Sixteen a year, eight in each robot. The robot's chassis rails are square steel tubes, 30 × 30 mm with 2 mm walls. Sheet parts of aluminium are bolted on top by M6 bolts that pass right through the tube. Tightening must not squeeze the tube or let the joint settle later.

- Datum: the tube's top face. The lower wall's inner face is 28 mm below it.
- The lower wall has a 7 mm hole, and the nut bears on its outside.
- The upper wall's hole may be opened up to 16 mm.
- Bolt tension: 9 kN.
- The tube is welded and painted before this part goes in from above.
- Dry indoor use.

A hollow tube cannot take 9 kN across its walls, so the force needs a solid path from the sheet to the lower wall. A plain sleeve does this. It stands on the inner face of the lower wall and ends level with the tube's top, so it is 28 mm long.

I saw it from mild steel tube, 12 mm outside and 7 mm inside. The ring's area is π/4 × (12² - 7²) = 75 mm², so the bolt loads it with 9,000/75 = 120 MPa, about half of the steel's 235 MPa yield. The aluminium above sees the same pressure from below and bears it too. On top it would not: the bolt's bare 10 mm head over a 7 mm hole has only 40 mm² to press on, and 9,000/40 = 225 MPa is more than the 5052-H32 sheet's yield of about 190 MPa. The head would sink in and the joint settle, so each bolt needs a 12 mm washer under its head, which brings this down to 120 MPa.

The 7 mm bore matches the hole below and leaves the M6 bolt 0.5 mm of room all round. The sleeve is deburred so that its ends sit flat, and zinc-plated because it goes in after painting.

The part in CadQuery (millimetres):

```python
"""Rail sleeve. Stands on a tube's far wall, so that a bolt cannot crush the tube.

z = 0 is the tube's middle, 15 mm below its top face; z points up.
"""

import cadquery as cq

TUBE = 30
TUBE_WALL = 2
BORE = 7
SLEEVE = 12

result = (
    cq.Workplane("XY", origin=(0, 0, TUBE_WALL - TUBE / 2))
    .circle(SLEEVE / 2)
    .circle(BORE / 2)
    .extrude(TUBE - TUBE_WALL)
)
```
